This is the upper skin of the three-armed frame that ties the three feet of a motion platform together, 30 a year. Measured from the centre outward along each arm, a foot with 11 mm holes bolts on with six M10 screws at 482, 515 and 548 mm, 33 mm either side of the middle, into a tapped pad, 104 mm square and 12 mm thick, that is welded under the skin; a junction box of 104 x 164 mm with 26 mm corners stands up through the skin at 263 mm; and 10 mm upright webs below need locating: side webs 88 mm off the middle (tabs 64 mm long, at 257), box webs 58 mm off (110 mm, at 263), a cross rib at 351 (52 mm) and a rib along the middle at 389 (66 mm). In an overrun the legs push each foot outward with up to 8 kN.

One plate for all three arms keeps the feet in position without a joint at the hub. In 6 mm S235 the blank is 1,113 x 964 mm, which fits a sheet 1,000 mm wide, and the laser cuts everything in one setting.

The webs' tabs come up through slots 0.4 mm larger than themselves, which place every web lengthways and the middle rib sideways too. The other slots are open at the arm's edge or the window, so those webs are clamped against the closed side for welding. The window is 106 x 166 mm with 27 mm corners, which leaves 1 mm round the box. The arms are 186 mm wide there and flare to 234 mm under the feet, for a broad seat.

The weakest place is beside the window, where slots and window leave two strips of 19.6 mm. If the plate took the whole push alone, that would be 8,000 / (2 x 19.6 x 6) = 34 MPa. The screw holes are 11 mm, to clear the screws on their way into the pad's threads. The feet's own 11 mm holes let them settle on their anchors, by 0.5 mm each way, before tightening.

CAD program (CadQuery, mm):

```python
"""Star top."""

from math import cos, radians, sin
import cadquery as cq

PLATE = 6
RIB = 10
SLOT_PLAY = 0.4
CLEAR = {3: 3.4, 4: 4.5, 5: 5.5, 6: 6.6, 10: 11}
THIRDS = (0, 120, 240)
HUB_FLAT, ARM_HALF, ARM_END_HALF, ARM_END = 192, 93, 117, 575
FLARE_FROM, FLARE_TO = 290, 408
WINDOW_W, WINDOW_L, WINDOW_Y, WINDOW_R = 106, 166, 263, 27
ARM_TAB = 64
ARM_TAB_Y = 257
WINDOW_TAB = 110
CROSS_TAB = 52
SPINE_TAB = 66
BOLT_X, BOLT_Y, BOLT_PITCH = 66, 515, 33


def polar(r, angle):
    return (r * cos(radians(angle)), r * sin(radians(angle)))


def meet(a, b):
    """Where two straight edges cross; each is the direction of its normal and its distance from the origin."""
    (mx, my), (nx, ny) = polar(1, a[0]), polar(1, b[0])
    across = mx * ny - my * nx
    return ((a[1] * ny - b[1] * my) / across, (b[1] * mx - a[1] * nx) / across)


FOOT_BOLTS = [(i * BOLT_X / 2, BOLT_Y + j * BOLT_PITCH) for i in (-1, 1) for j in (-1, 0, 1)]


def both(x, y):
    return [(x, y), (-x, y)]


# size across the arm, size along the arm, centres
STAR_WEBS = {
    "Arm web": (RIB, ARM_TAB, both(ARM_HALF - RIB / 2, ARM_TAB_Y)),
    "Window web": (RIB, WINDOW_TAB, both((WINDOW_W + RIB) / 2, WINDOW_Y)),
    "Cross rib": (CROSS_TAB, RIB, [(0, WINDOW_Y + (WINDOW_L + RIB) / 2)]),
    "Spine rib": (RIB, SPINE_TAB, [(0, WINDOW_Y + WINDOW_L / 2 + RIB + SPINE_TAB / 2)]),
}


def slots(body, webs):
    """Cuts the notches and slots of a table of webs into the body."""
    for width, length, points in webs.values():
        body = body.cut(
            cq.Workplane("XY")
            .pushPoints(points)
            .rect(width + SLOT_PLAY, length + SLOT_PLAY)
            .extrude(PLATE)
        )
    return body


def star_arm():
    root = meet((0, ARM_HALF), (30, HUB_FLAT))
    flare = ARM_END_HALF - ARM_HALF
    radius = ((FLARE_TO - FLARE_FROM) ** 2 + flare**2) / (2 * flare)
    return (
        cq.Workplane("XY")
        .moveTo(0, 0)
        .lineTo(*polar(HUB_FLAT, 30))
        .lineTo(*root)
        .lineTo(ARM_HALF, FLARE_FROM)
        .radiusArc((ARM_END_HALF, FLARE_TO), radius)
        .lineTo(ARM_END_HALF, ARM_END)
        .lineTo(0, ARM_END)
        .close()
        .extrude(PLATE)
        .mirror("YZ", union=True)
    )


window = (
    cq.Workplane("XY")
    .center(0, WINDOW_Y)
    .rect(WINDOW_W, WINDOW_L)
    .extrude(PLATE)
    .edges("|Z")
    .fillet(WINDOW_R)
)
bolts = cq.Workplane("XY").pushPoints(FOOT_BOLTS).circle(CLEAR[10] / 2).extrude(PLATE)

arm = slots(star_arm().cut(window), STAR_WEBS).cut(bolts)

result = arm
for turn in THIRDS[1:]:
    result = result.union(arm.rotate((0, 0, 0), (0, 0, 1), turn))
```
